The right-hand side of a robot's shoulder fork. It is fitted after the arm has been slid in from this side, and encloses cables and a motor's tail.

Datum: the shoulder axis at the robot's middle; x forward, y left, z up.

- Main casting: joint face at y −52, above z −163.5. Four M5 threads at x ±82 and ±95, z −154; two 4 mm pins at x ±58, z −137.
- The arm's seal lip, radius 75, runs on a face at y −61.5.
- A turning cable trough, 131.6 across, passes through as far as y −71. Its inner wall, 97 across, goes on to y −96, and the motor to y −118.
- A gasketed cover closes the side at y −93, with seven M4.
- Cables rise from below at y −79.5 in a bundle 22 wide. They need two tie points and an earth screw.
- An oval plate: two M4, 26 apart, at y −121, z −153.
- Stay within radius 130 of the upright axis.
- Load: itself, cover and cables; the other side carries the arm.
- Dusty shop; 2,000 a year.

No arm load passes through this side, so its shape follows the seal, the cables and the way it comes off. It is an A356 gravity die casting with a sand core. The core forms the pocket and the cable way in one piece, and the die pays at this volume.

The inner wall is 8 mm thick in the middle, from y −63 to −71, and thins with the fork gap's draft to about 5.5 at the pocket's front and rear edges. Round the axis a boss stands out to the seal face at −61.5, with a radius of 76. Its opening is 136 mm, which clears the turning trough by 2.2 and leaves an 8 mm track for the lip.

A slot of 50 by 20 admits the bundle from below. Bosses inside stand out to y −76 and take the cable brackets and the earth screw.

The M5 screws go in from outside through 10 mm of metal. The two pins place the seal face, so the screws only clamp. Joint, seal and cover faces are milled; tumbling takes off edges that could cut a cable.

The part in build123d (millimetres):

```python
"""Swing cable housing. Here z counts from the underside of the robot's foot, so the shoulder axis lies at z 399."""

import math
from functools import cache
from typing import NamedTuple
from build123d import *

SHOULDER_Z = 399
WALL = 6
DRAFT, CHEEK_DRAFT, LINER_DRAFT = (math.tan(math.radians(angle)) for angle in (1.5, 2, 0.6))
RAW = 7  # a casting's shapes run this far past its machined faces, so that they hold the stock
LEAD_IN = 0.5
BOSS_Y = 61.5
CHEEK_Y = 63
CHEEK_FLOOR_Y = 71
DOWEL, PIN_FIT = (4, 12), 0.02  # a pin's hole is reamed this much under where it is pressed in, and over where it slips
PITCH = {2.5: 0.45, 3: 0.5, 4: 0.7, 5: 0.8, 6: 1, 8: 1.25, 12: 1.75}
CLEAR = {2.5: 2.9, 3: 3.4, 4: 4.5, 5: 5.5, 6: 6.6, 8: 9, 12: 13.5}
SINK = {2.5: 5, 3: 6, 4: 8, 5: 10, 6: 11, 8: 14}
X, Y, Z = Vector(1, 0, 0), Vector(0, 1, 0), Vector(0, 0, 1)


def grid(us, vs):
    return [(u, v) for u in us for v in vs]


def on_y(y, points, z=0, x=0):
    return [Vector(u + x, y, v + z) for u, v, *_ in points]


def radial(r, angle, z=0, x=0):
    """A cover screw on a round end: its place, and the way in which its scoop opens."""
    return x + r * math.cos(math.radians(angle)), z + r * math.sin(math.radians(angle)), angle


SWING_Z, SWING_FLOOR, SWING_SEAM, SWING_LEDGE = 218, 272, 93, 261.5
SWING_RIM = [(118, SWING_Z - RAW), (121, 253), (126, 490)]  # radius, height: the covers continue this cone
SWING_SIDE = [(150, 200, 8), (150, 214, 8), (86, 287, -23), (0, SHOULDER_Z, 82), (-112, 297, -26), (-150, 228, 8), (-150, 200, 8)]  # x, z, radius; hollow where negative
SWING_COVER_SIDE = [(38.5, 281.3, 19), (0, SHOULDER_Z, 79), (-57, 281.3, 19)]
SWING_SCREWS = [radial(72, 90, SHOULDER_Z), radial(72, 30, SHOULDER_Z), radial(72, 150, SHOULDER_Z), (65, 360, -10), (52, 290, -10), (-70.5, 350, 180),
                (-69, 290, 180)]
SLOT_FILLET = 8
SWING_ROOM_Z = 254
SEAL_RING_BORE = 184
SWING_SPLIT_Y, SWING_SPLIT_Z = -52, 235
SWING_SPLIT_SCREWS, SWING_SPLIT_SEAT, SWING_SPLIT_PINS = grid((-95, -82, 82, 95), (245,)), -62, grid((-58, 58), (262,))
OVAL, OVAL_SCREWS, OVAL_Y, OVAL_Z = (44, 18, 3), [(-13, 0), (13, 0)], 121, 246
SHOULDER_DRUM_R, SHOULDER_PASS_R = 76, 68
SWING_BRACKETS, SWING_EARTH, SWING_SLOT = [(-24.5, 300), (24.5, 300)], (-48, 318), (50, 20, -79.5)
BRACKET_Y = -76


def block(x0=-600, x1=600, y0=-600, y1=600, z0=-600, z1=600):
    return Solid.make_box(x1 - x0, y1 - y0, z1 - z0, Plane((x0, y0, z0)))


def rod(d, start, way, length, d_end=None):
    plane = Plane(Vector(start), z_dir=way)
    return Solid.make_cylinder(d / 2, length, plane) if d_end is None else Solid.make_cone(d / 2, d_end / 2, length, plane)


def spun(profile, at=(0, 0, 0), way=Z):
    """A profile of (radius, height) turned about an axis."""
    return Solid.revolve(Face(Wire.make_polygon([(r, 0, h) for r, h in profile])), 360, Axis.Z).moved(Plane(Vector(at), z_dir=way).location)


def rounded(plane, w, h, r, height):
    face = Face.make_rect(w, h)
    return Solid.extrude(plane * face.fillet_2d(r, face.vertices()), plane.z_dir * height)


def one(shape):
    """The largest solid that a cut leaves."""
    solids = shape.solids()
    return solids[0] if len(solids) == 1 else max(solids, key=lambda solid: solid.volume)


def machined(way, level):
    """All that lies beyond a machined face. A casting's blank takes the same shape with stock in its place."""
    return Solid.extrude(Face.make_rect(1400, 1400, Plane(way * level, z_dir=way)), way * 700)


def outline(circles, y, inset=0):
    """A side outline at y, drawn like a belt round circles (x, z, radius)."""
    count, edges = len(circles), []
    heads = [math.atan2(b[1] - a[1], b[0] - a[0]) + math.asin((a[2] - b[2]) / math.dist(a[:2], b[:2])) for a, b in zip(circles, circles[1:] + circles[:1])]

    def point(k, head):
        x, z, r = circles[k % count]
        return x + (r - inset) * math.sin(head), y, z - (r - inset) * math.cos(head)

    for k, (_, _, r) in enumerate(circles):
        turn = (heads[k] - heads[k - 1]) % math.tau - (math.tau if r < 0 else 0)
        edges.append(Edge.make_three_point_arc(point(k, heads[k - 1]), point(k, heads[k - 1] + turn / 2), point(k, heads[k])))
        edges.append(Edge.make_line(point(k, heads[k]), point(k + 1, heads[k])))
    return Wire(edges)


def slab(circles, steps, wall=0, ruled=True):
    """A body lofted across the robot through one outline, set in by each step (y, inset); with a wall, the room inside it."""
    wires = []
    for k, (y, inset) in enumerate(steps):
        before, after = steps[max(k - 1, 0)], steps[min(k + 1, len(steps) - 1)]
        lean = 0 if ruled or k == 0 else math.atan2(after[1] - before[1], abs(after[0] - before[0]))
        wires.append(outline(circles, y - math.copysign(wall * math.sin(lean), y), inset + wall * math.cos(lean)))
    return Solid.make_loft(wires, ruled)


def tongue(plane, u, v, angle, width, low, high, draft=0.0, length=22):
    """A round-ended bar that runs out of a wall: a screw's scoop, or its boss."""
    place, wires = plane * Pos(u, v) * Rot(0, 0, angle), []
    for h in (low, high):
        r = width / 2 + draft * (h - low)
        corners = [(0, -r, h), (length, -r, h), (length, r, h), (0, r, h)]
        wires.append(place * Wire([*(Edge.make_line(a, b) for a, b in zip(corners, corners[1:])),
                                   Edge.make_three_point_arc(corners[3], (-r, 0, h), corners[0])]))
    return Solid.make_loft(wires, True)


def side_plane(y, x=0, z=0):
    """A side seam: the plane's own x and y are the link's x and z, and its z points to the right."""
    return Plane((x, y, z), x_dir=X, z_dir=-Y)


def rim_bosses(screws, width, y0, y1):
    return [tongue(side_plane(max(y0, y1)), *screw, width, 0, abs(y1 - y0)) for screw in screws]


def slot(floor, fillet, half=CHEEK_Y):
    """The gap between two cheeks, drafted to the front and the rear."""
    wires = []
    for x in (-170, 0, 170):
        y, z, bulge = half + abs(x) * CHEEK_DRAFT, floor - abs(x) * CHEEK_DRAFT, fillet * (1 - math.sqrt(0.5))
        points = [(x, y - fillet, z), (x, y - bulge, z + bulge), (x, y, z + fillet), (x, y, 560)]
        right = [(x, -b, c) for _, b, c in points]
        lines = [(points[2], points[3]), (points[3], right[3]), (right[3], right[2]), (right[0], points[0])]
        wires.append(Wire([Edge.make_three_point_arc(*points[:3]), *(Edge.make_line(*pair) for pair in lines[:3]), Edge.make_three_point_arc(*right[2::-1]),
                           Edge.make_line(*lines[3])]))
    return Solid.make_loft(wires, True)


class Cut(NamedTuple):
    kind: str  # tap, drill, ream, bore or notch
    at: list  # the mouths
    way: Vector  # out of the metal
    d: float
    depth: float
    pitch: float = 0
    through: bool = False
    above: float = 0  # a bore also clears this much above its mouth
    inner: float = 0  # a bore leaves a spigot of this diameter standing
    fit: bool = False

    @property
    def drill_d(self):
        return {"tap": round(self.d - self.pitch + 0.01, 1), "ream": round(self.d - 0.2, 1)}.get(self.kind, self.d)

    @property
    def drill_depth(self):
        return self.depth + (0 if self.through else {"tap": 2 * self.pitch, "ream": 1}.get(self.kind, 0))

    def profile(self):
        r, core = self.d / 2, self.drill_d / 2
        if self.kind == "bore":
            mouth = [(r, -LEAD_IN), (r + LEAD_IN, 0)] if self.fit and not self.inner else [(r, self.above)]
            spigot = [(self.inner / 2 - LEAD_IN, 0), (self.inner / 2, -LEAD_IN)] if self.fit and self.inner else [(self.inner / 2, mouth[-1][1])]
            return [(self.inner / 2, -self.depth), (r, -self.depth), *mouth, *spigot]
        if self.through:
            return [(0, -self.depth), (r, -self.depth), (r, self.above), (0, self.above)]
        step = [(core, -self.depth), (r, -self.depth)] if core < r else []
        return [(0, -self.drill_depth), (core, -self.drill_depth), *step, (r, self.above), (0, self.above)]


def tapped(at, way, m, depth, pitch=None, **more):
    return Cut("tap", at, way, m, depth, pitch or PITCH[m], **more)


def drilled(at, way, d, depth, **more):
    return Cut("drill", at, way, d, depth, through=True, **more)


def reamed(at, way, d, depth, **more):
    return Cut("ream", at, way, d, depth, **more)


def bored(at, way, d, depth, **more):
    return Cut("bore", at if isinstance(at, list) else [Vector(at)], way, d, depth, **more)


def seated(at, way, d, height=40):
    """A spot face or counterbore whose floor is at the given points."""
    return bored(at, way, d, 0, above=height)


def machine(cuts):
    """Takes the features out of the part that is being built."""
    for group in ([cut] for cut in cuts if cut.kind == "bore"), [[cut for cut in cuts if cut.kind != "bore"]]:
        for some in group:
            if some:
                add([spun(cut.profile(), at, cut.way) for cut in some for at in cut.at], mode=Mode.SUBTRACT)


def seal_boss(r, z, side, face):
    return rod(2 * r, (0, side * (BOSS_Y - RAW), z), side * Y, 2 * RAW) - face(-side * Y, -BOSS_Y)


def oval_cuts(side):
    return [tapped(on_y(side * OVAL_Y, OVAL_SCREWS, OVAL_Z), side * Y, 4, 7)]


SWING_HOUSING_CUTS = [
    seated(on_y(SWING_SPLIT_SEAT, SWING_SPLIT_SCREWS), -Y, SINK[5]),
    drilled(on_y(SWING_SPLIT_SEAT, SWING_SPLIT_SCREWS), -Y, CLEAR[5], SWING_SPLIT_Y - SWING_SPLIT_SEAT),
    reamed(on_y(SWING_SPLIT_Y, SWING_SPLIT_PINS), Y, DOWEL[0] + PIN_FIT, 6), tapped(on_y(-SWING_SEAM, SWING_SCREWS), -Y, 4, 8.5), *oval_cuts(-1),
    tapped(on_y(BRACKET_Y, [*SWING_BRACKETS, SWING_EARTH]), -Y, 4, 8)]


def swing_cone(wall=0):
    return spun([(0, SWING_RIM[0][1]), *((r - wall, z) for r, z in SWING_RIM), (0, SWING_RIM[-1][1])])


@cache
def swing_skin():
    """Rim, sloping shoulders and both cheeks, with the pads of the oval plates."""
    body = slab(SWING_SIDE, [(-130, 3.4), (0, 0), (130, 3.4)]) & swing_cone()
    pads = [rounded(Plane((0, side * 112, OVAL_Z), x_dir=X, z_dir=side * Y), OVAL[0] + 2, OVAL[1] + 1, OVAL[1] / 2, OVAL_Y - 112) for side in (1, -1)]
    return one((body - slot(SWING_FLOOR, SLOT_FILLET)).fuse(*pads))


def swing_pocket(side):
    """The room in a cheek, open toward its cover"""
    pocket = slab(SWING_COVER_SIDE, [(side * CHEEK_FLOOR_Y, 0), (side * 112, 0)], WALL)
    return one(pocket.cut(*rim_bosses(SWING_SCREWS, 12, side * 60, side * 120)))


def swing_housing_body(face=machined):
    with BuildPart() as housing:
        add(swing_skin())
        add(seal_boss(SHOULDER_DRUM_R, SHOULDER_Z, -1, face))
        add([face(Y, SWING_SPLIT_Y), face(-Z, -SWING_SPLIT_Z - 0.5), face(-Y, SWING_SEAM) & face(Z, SWING_LEDGE)], mode=Mode.SUBTRACT)
    return one(housing.part)


def bracket_bosses(places):
    return [rod(20, at, Y, 12) for at in on_y(BRACKET_Y, places)]


def swing_housing_room():
    with BuildPart() as room:
        add(swing_pocket(-1).cut(*bracket_bosses([*SWING_BRACKETS, SWING_EARTH])))
        add(rod(2 * SHOULDER_PASS_R, (0, -BOSS_Y + 18, SHOULDER_Z), -Y, 36))
        add(rod(SEAL_RING_BORE, (0, 0, SWING_SPLIT_Z - 18), Z, SWING_ROOM_Z - SWING_SPLIT_Z + 19) & block(y1=SWING_SPLIT_Y - WALL))
        add(rounded(Plane((0, SWING_SLOT[2], SWING_SPLIT_Z - 10)), *SWING_SLOT[:2], 4, 60))
    return room.part


def point(frame, *at):
    return [round(v, 3) for v in (frame * Pos(*at)).position]


def heading(frame, way):
    return [round(v, 6) for v in (frame * Pos(way)).position - frame.position]


def step(copies, frame, way, travel=60):
    return {"put": copies, "from": heading(frame, way), "travel": travel}


with BuildPart() as housing:
    add(swing_housing_body())
    add(swing_housing_room(), mode=Mode.SUBTRACT)
    machine(SWING_HOUSING_CUTS)

result = housing.part
```
